This housing sits at the driven end of a robot's crawler, where a lengthwise pinion turns a cross shaft. It also holds the shaft on which the crawler rolls. Distances start at the cross shaft's axis; "inward" is toward the crawler's middle.

- Cross shaft: two flanged bearings, 16 × 5 mm, flanges seated 17 mm to each side; 9 N m peak.
- Bevel wheel: 41.1 mm across, reaching 12.6 mm to one side, where its back is 34 mm across.
- Pinion: gear 22.2 mm across, ending 26.5 mm inward; two 22 × 7 mm bearings, starting 27.5 and 40.5 mm inward. The first takes thrust inward; the second floats.
- Coupling: 20 mm across, from 49 mm inward.
- Roll shaft: 6 mm, ending 22.5 mm outward, 4.5 N m.
- Side plates: inner faces 18.5 mm to each side, with a central groove 12 × 1.5 mm and M4 clearance holes 52.5 and 61.5 mm inward.
- Sprockets: 64.2 mm across; their teeth begin 19.1 mm to each side.
- Track lugs: they swing round the outward end 35.0 mm from the cross shaft's axis, and leave only a slit of 4 mm to each side for the roll shaft. Their screw heads, 10.5 to 16.2 mm to each side, come in to 32.6 mm.
- Two a year.

Three shafts must meet accurately, so one block carries all their seats. At two a year I mill it from 6061-T6 and bore the seats.

The gear room is open above and below, because the 41.1 mm wheel is taller than the 28 mm box. It is 26 mm wide, which leaves 4 mm cheeks for the cross bearings, and the wheel clears the front wall by 0.9 mm, and its rounded corner by 0.4 mm where that runs into the cheek.

A lip with a 19 mm bore stops the first pinion bearing on one side. A clip groove on the other takes the thrust. The second bearing has a plain seat and can float.

The nose gives the roll shaft a 10.4 mm seat, bored 6.03 mm so that the shaft can be turned to line up with a 2 mm cross pin and then bonded. The nose's corners lie 34.2 mm from the cross shaft's axis, 0.7 mm inside the lugs' path. Tongues 11.96 mm wide fit the plates' grooves and align the box, while M4 threads hold it.

The model, in FreeCAD:

```python
"""Gear box. The pinion's first bearing lies between a lip and a clip, which takes the thrust; the second floats."""

import FreeCAD as App
import Part
from FreeCAD import Vector

SPAN = 255  # between the cross shafts at the crawler's two ends
AXLE_Y = SPAN / 2
CHAIN_X = 20.5
SPROCKET_T = 2.8
SPROCKET_X = CHAIN_X - SPROCKET_T / 2
PLATE_X = 18.5
GROOVE_W, GROOVE_DEPTH, TONGUE_PLAY = 12, 1.5, 0.04  # the box's tongues lie in the side plates' grooves
BOX_SCREW_Y = (-75, -66)
BOX_H, CHEEK_X, ROOM_X, BOX_R = 28, 17, 13, 4.5
NOSE_X, NOSE_Y, FRONT_Y, ROOM_Y, WALL_Y = 7, -33.5, -27, -21.5, 26.7
CHEEK_Y = 29
TAIL_Y = 38
BOX_END = 66
TONGUE_X, TONGUE_W = PLATE_X + GROOVE_DEPTH, GROOVE_W - TONGUE_PLAY
FRONT_SEAT_D = 6.03
ROOT_DEPTH, ROOT_BORE, ROOT_PIN_Y, ROOT_DRILL_D, REAMER_ROOM = 11, 3.5, -28.5, 5.8, 0.6
LIP_D, COUPLING_ROOM_D, COUPLING_ROOM_Y = 19, 23, 48
CLIP_GROOVE_D = 23
CLIP_GROOVE_W = 1.1
END_CHAMFER = 0.3
SMALL_PIN_D = 2
PINION_BACK = 26.5
B608 = dict(bore=8, ring=12, outside=22, width=7, flange=22, flange_t=0, seat=22.01)  # ISO 15; it slides into an H7 seat
F688 = dict(bore=8, ring=10.6, outside=16, width=5, flange=18, flange_t=1.1, seat=15.99)
AXLE_SPACER = dict(bore=8.1, outside=10.5, length=SPROCKET_X - CHEEK_X - F688["flange_t"])
SHAFT_SPACER = AXLE_SPACER | dict(length=6)
PINION_BEARING_Y = [PINION_BACK + AXLE_SPACER["length"] + k * (B608["width"] + SHAFT_SPACER["length"]) for k in (0, 1)]
CLIP_Y = PINION_BEARING_Y[0] + B608["width"]
X = Vector(1, 0, 0)
Y = Vector(0, 1, 0)
Z = Vector(0, 0, 1)


def both(points):
    """The points and their images across x = 0."""
    return [(side * x, y) for x, y in points for side in (-1, 1)]


def symmetric(half):
    """A closed outline from its half on the +x side."""
    points = [*half, *[(-x, y) for x, y in reversed(half)]]
    return points + points[:1]


def prism(half, rounded):
    """The symmetric outline over the box's height, with the upright edges at the rounded points filleted."""
    outline = Part.makePolygon([Vector(x, y, -BOX_H / 2) for x, y in symmetric(half)])
    solid = Part.Face(outline).extrude(Z * BOX_H)
    places = [Vector(x, y, 0) for x, y in both(rounded)]
    edges = [e for e in solid.Edges if any(e.CenterOfMass.distanceToPoint(p) < 0.01 for p in places)]
    return solid.makeFillet(BOX_R, edges)


BOX_HOLES_Y = [AXLE_Y + y for y in BOX_SCREW_Y]


def gear_room():
    half = [(ROOM_X, ROOM_Y), (ROOM_X, WALL_Y)]
    return prism(half, half)


def lead_in(diameter, point, way, size=END_CHAMFER):
    """Chamfers the mouth, at point, of a bore that opens along way."""
    return Part.makeCone(diameter / 2, diameter / 2 + size, size, point - way * size, way)


def box_blank(end, screws, root_seat, *rooms):
    """The box before its pinion bores and pin hole: cheeks with bearing seats, a nose for the roll shaft, a tail with a tongue on each side."""
    box = prism(
        [(NOSE_X, NOSE_Y), (NOSE_X, FRONT_Y), (CHEEK_X, FRONT_Y), (CHEEK_X, CHEEK_Y), (TONGUE_X, TAIL_Y), (TONGUE_X, end)],
        [(NOSE_X, FRONT_Y), (CHEEK_X, FRONT_Y), (CHEEK_X, CHEEK_Y)],
    )
    cuts = list(rooms)

    nose_cut = BOX_H / 2 - NOSE_X
    for z in (-BOX_H / 2, NOSE_X):
        cuts.append(Part.makeBox(2 * CHEEK_X, FRONT_Y - NOSE_Y, nose_cut, Vector(-CHEEK_X, NOSE_Y, z)))

    tongue_cut = (BOX_H - TONGUE_W) / 2
    for x in (-TONGUE_X, PLATE_X):
        for z in (-BOX_H / 2, TONGUE_W / 2):
            cuts.append(Part.makeBox(GROOVE_DEPTH, end, tongue_cut, Vector(x, 0, z)))

    cuts.append(Part.makeCylinder(F688["seat"] / 2, 2 * TONGUE_X, Vector(-TONGUE_X, 0, 0), X))
    for y in screws:
        cuts.append(Part.makeCylinder(4 / 2, 2 * TONGUE_X, Vector(-TONGUE_X, y, 0), X))
    for side in (-1, 1):
        cuts.append(lead_in(F688["seat"], X * (side * CHEEK_X), X * side))

    nose = Vector(0, NOSE_Y, 0)
    cuts.append(Part.makeCylinder(ROOT_BORE / 2, ROOM_Y - NOSE_Y + 1, nose, Y))
    cuts.append(Part.makeCylinder(root_seat / 2, ROOT_DEPTH - REAMER_ROOM, nose, Y))
    cuts.append(Part.makeCylinder(ROOT_DRILL_D / 2, ROOT_DEPTH, nose, Y))
    cuts.append(lead_in(root_seat, nose, Y * -1))

    for tool in cuts:
        box = box.cut(tool)
    return box.removeSplitter()


box = box_blank(BOX_END, BOX_HOLES_Y, FRONT_SEAT_D, gear_room())
for diameter, y, length in (
    (LIP_D, WALL_Y - 1, BOX_END),
    (B608["seat"], PINION_BEARING_Y[0], BOX_END),
    (CLIP_GROOVE_D, CLIP_Y, CLIP_GROOVE_W),
    (COUPLING_ROOM_D, COUPLING_ROOM_Y, BOX_END),
):
    box = box.cut(Part.makeCylinder(diameter / 2, length, Vector(0, y, 0), Y))
box = box.cut(lead_in(B608["seat"], Vector(0, COUPLING_ROOM_Y, 0), Y))
box = box.cut(Part.makeCylinder(SMALL_PIN_D / 2, BOX_H, Vector(0, ROOT_PIN_Y, -BOX_H / 2)))

result = box.removeSplitter()
Part.show(result)
```
